- Middle section of a servo motor's frame: grips the stator, joins two end shields and sheds about 100 W without a fan.
- Datum: front face, z = 0, on the motor's axis. The rear joint is at z = 196.
- Stator stack: 125.22 to 125.33 mm diameter, z = 34 to 154, entered from the rear. It must hold 43 N m at 120 °C. Coil heads with their wraps, 121 mm across, reach 26 mm past each end.
- Shields: spigots 124.92 mm by 7 mm long, each with an O-ring squeezed in the housing's bore.
- Four M5 tie screws run through at (±57, ±39.5).
- A 3 mm dowel at (38, 56.5) in each end stands 4 mm proud.
- M10 mounting bolts at (±58.3, ±58.3) are tightened from behind the front shield.
- Nameplate 77 × 38 mm on the −X side, centred at z = 44.5, on two 1.6 mm pins 71 mm apart.
- Outside within 140 mm square; 0 to 120 °C; splashed.
- 8,000 a year.

The section hardly changes along the axis, so it is extruded in 6063-T6, which conducts heat well, and sawn to 196 mm. It has four flats, 137 mm across, and one of them seats the nameplate. Two ribs at each corner leave the mounting bolts free: the metal stays 12.8 mm from their centres. One rib of each pair carries a tie screw's 5.5 mm hole.

The stack is held by shrinkage alone, in a 125 H7 bore. With the smallest fit, 0.18 mm over the rear 82 mm of the stack, 0.036 mm is left at 120 °C, which still holds about 260 N m. The front 38 mm, where the seat is wider, then have 0.14 mm, and no longer grip at 120 °C. A keyway or an opening would only weaken the 5.5 mm wall.

Between z = 8 and 34 the extruded bore of 123.6 mm stays, and its edge is the stop for the stack. The seat is bored from both ends. Its front 38 mm are 0.04 mm wider, so the stack can't catch where the cuts meet. Both mouths open by 1.2 mm in diameter to ease the O-rings in.

The model, in FreeCAD:

```python
"""Housing. An extrusion, bored for both spigots and for the stator, which stops on a shoulder."""

import math
import FreeCAD as App
import Part
from FreeCAD import Vector

CLEARANCE_HOLE = {3: 3.4, 4: 4.5, 5: 5.5}
FLANGE_T = 14
HOUSING_LEN, FLATS, FLAT_WIDTH, HOUSING_D = 196, 137, 48, 136
TIE_X, TIE_Y = 57, 39.5
TIES = [(sx * TIE_X, sy * TIE_Y) for sx in (1, -1) for sy in (1, -1)]
BORE, EXTRUDED_BORE = 125, 123.6
SEAT_JOINT, SEAT_EASED = 72, 0.04  # no boring bar reaches the whole seat; its front length is that much wider, so that the joint can't catch the stack
REGISTER_LEN = 7
NAMEPLATE_AT = 58.5
PIN_SPAN = 71
PIN_D = 1.6
PIN_HOLE_DEPTH = 4.2
BORE_LEAD = (0.6, 1.5)  # eases the O-rings in: added to the radius at the mouth, and length of the taper
DOWEL_AT, DOWEL_D, DOWEL_LEN, DOWEL_PROUD = (38, 56.5), 3, 12, 4  # one in each end of the housing clocks its shield before the O-ring grips
DOWEL_SEAT = DOWEL_D - 0.02
DOWEL_DRILL = 2.8
DOWEL_SINK = DOWEL_D + 0.8
DOWEL_REAMED = DOWEL_LEN - DOWEL_PROUD
DOWEL_DRILLED = DOWEL_LEN - DOWEL_PROUD + 1
STACK_AT = 48


def prism(corners, length):
    """An extruded polygon; a corner with a third number is rounded by that radius."""
    points = [Vector(c[0], c[1], 0) for c in corners]
    shape = Part.Face(Part.makePolygon(points + points[:1])).extrude(Vector(0, 0, length))
    for radius in sorted({c[2] for c in corners if len(c) > 2}):
        middles = [Vector(c[0], c[1], length / 2) for c in corners if c[2:] == (radius,)]
        shape = shape.makeFillet(radius, [e for e in shape.Edges if any(e.CenterOfMass.distanceToPoint(m) < 1e-5 for m in middles)])
    return shape


def half_section(corners):
    """The (radius, z) section of a round piece."""
    points = [Vector(x, 0, z) for x, z in corners]
    return Part.Face(Part.makePolygon(points + points[:1]))


def both_sides(half):
    return half + [(x, -y, *r) for x, y, *r in half[::-1]]


def four_ways(quarter):
    return both_sides(quarter + [(-x, y, *r) for x, y, *r in quarter[::-1]])


def lead_in(diameter):
    """A 90 degree countersink that goes down from the origin."""
    return Part.makeCone(diameter / 2, 0, diameter / 2, Vector(0, 0, 0), Vector(0, 0, -1))


def dowel_hole(*steps):
    """A flat-bottomed hole with a lead-in that goes down from the origin; each step is a diameter and a depth"""
    drills = [Part.makeCylinder(diameter / 2, depth, Vector(0, 0, 0), Vector(0, 0, -1)) for diameter, depth in steps]
    return lead_in(DOWEL_SINK).multiFuse(drills).removeSplitter()


def front_face(z, at):
    """A place on a face that looks toward the shaft end."""
    return App.Placement(Vector(*at, z), App.Rotation(Vector(1, 0, 0), 180))


def housing_extrusion():
    """Four flats on a round barrel; at each corner two ribs, with room between them for the key of a mounting bolt."""
    flat, edge = FLATS / 2, FLAT_WIDTH / 2
    quarter = [(flat, edge, 1), (58, edge + 1.5), (58, 28), (63, 43.3, 4.3), (47.2, 48.6, 10), (41, 61.5, 1.5), (edge + 1, 61.5), (edge, flat, 1)]
    shape = prism(four_ways(quarter), HOUSING_LEN)
    shape = shape.fuse(Part.makeCylinder(HOUSING_D / 2, HOUSING_LEN)).removeSplitter()
    corners = []
    for e in shape.Edges:
        c = e.CenterOfMass
        if abs(c.z - HOUSING_LEN / 2) < 1e-4 and abs(math.hypot(c.x, c.y) - HOUSING_D / 2) < 1e-4:
            corners.append(e)
    return shape.makeFillet(1, corners)


r, eased, land, shoulder, (wider, lead) = BORE / 2, (BORE + SEAT_EASED) / 2, EXTRUDED_BORE / 2, STACK_AT - FLANGE_T, BORE_LEAD
housing = housing_extrusion()
bore = half_section([
    (0, 0), (r + wider, 0), (r, lead), (r, REGISTER_LEN + 1), (land, REGISTER_LEN + 1), (land, shoulder), (eased, shoulder),
    (eased, SEAT_JOINT), (r, SEAT_JOINT), (r, HOUSING_LEN - lead), (r + wider, HOUSING_LEN), (0, HOUSING_LEN)])
housing = housing.cut(bore.revolve(Vector(0, 0, 0), Vector(0, 0, 1), 360))
for x, y in TIES:
    housing = housing.cut(Part.makeCylinder(CLEARANCE_HOLE[5] / 2, HOUSING_LEN + 2, Vector(x, y, -1)))
for side in (-1, 1):
    pin_at = Vector(-FLATS / 2, 0, NAMEPLATE_AT - FLANGE_T + side * PIN_SPAN / 2)
    housing = housing.cut(Part.makeCylinder(PIN_D / 2, PIN_HOLE_DEPTH, pin_at, Vector(1, 0, 0)))
hole = dowel_hole((DOWEL_SEAT, DOWEL_REAMED), (DOWEL_DRILL, DOWEL_DRILLED))
for place in (front_face(0, DOWEL_AT), App.Placement(Vector(*DOWEL_AT, HOUSING_LEN), App.Rotation())):
    housing = housing.cut(hole.transformed(place.toMatrix()))

result = housing.removeSplitter()
Part.show(result)
```
